A welding robot of about 300 kg stands on a steel column, and this part spreads the column's load onto a concrete floor, where it may cover 600 mm square at most. The column is a 200 mm square tube welded on at the centre, with a 15 mm thick gusset in the middle of each side that reaches 245 mm from the centre; M16 wedge anchors hold the whole to the floor. An emergency stop tilts the column with about 2,500 N m in any direction, and 300 are needed a year.

The gussets end 245 mm from the centre, so a 500 mm square leaves 5 mm beyond them for the weld and stays well inside the 600 mm allowed. The gussets take the middle of each side, which leaves the corners for the anchors. I put them on a 410 mm square, in 20 mm holes.

When the robot tilts about one edge, the two far anchors pull at 250 + 205 = 455 mm, so they share 2,500 / 0.455 = 5.5 kN. That force acts 105 mm outside the column's face. On a section 500 mm wide and 20 mm thick it gives about 17 MPa, even without the gussets.

S235 plate welds well, and a laser cuts outline and holes in one go with no tooling. The corners have 10 mm radius. The upper edge is chamfered 0.5 mm so that paint holds on it.

The model, in OpenSCAD:

```openscad
// Foot plate.

$fn = 96;

eps = 0.01;

LEAD = 0.5;  // chamfer of the upper edge

function corners(dx, dy, x = 0, y = 0) =
    [for (p = [[1, 1], [-1, 1], [-1, -1], [1, -1]]) [x + p[0] * dx / 2, y + p[1] * dy / 2]];

FOOT_W = 500;
FOOT_CORNER = 10;
PLATE_T = 20;
ANCHORS = corners(410, 410);
ANCHOR_HOLE = 20;

module holes(spots, d, start, end) {
    for (p = spots)
        translate([p[0], p[1], start - eps])
            cylinder(d = d, h = end - start + 2 * eps);
}

// A rounded plate on z = 0 with its upper edge chamfered.
module oblong_plate(w, h, r, t, lead) {
    hull()
        for (p = corners(w - 2 * r, h - 2 * r))
            translate([p[0], p[1], 0]) {
                cylinder(r = r, h = t - lead);
                translate([0, 0, t - lead])
                    cylinder(r1 = r, r2 = r - lead, h = lead);
            }
}

module foot_plate() {
    difference() {
        oblong_plate(FOOT_W, FOOT_W, FOOT_CORNER, PLATE_T, LEAD);
        holes(ANCHORS, ANCHOR_HOLE, 0, PLATE_T);
    }
}

foot_plate();
```
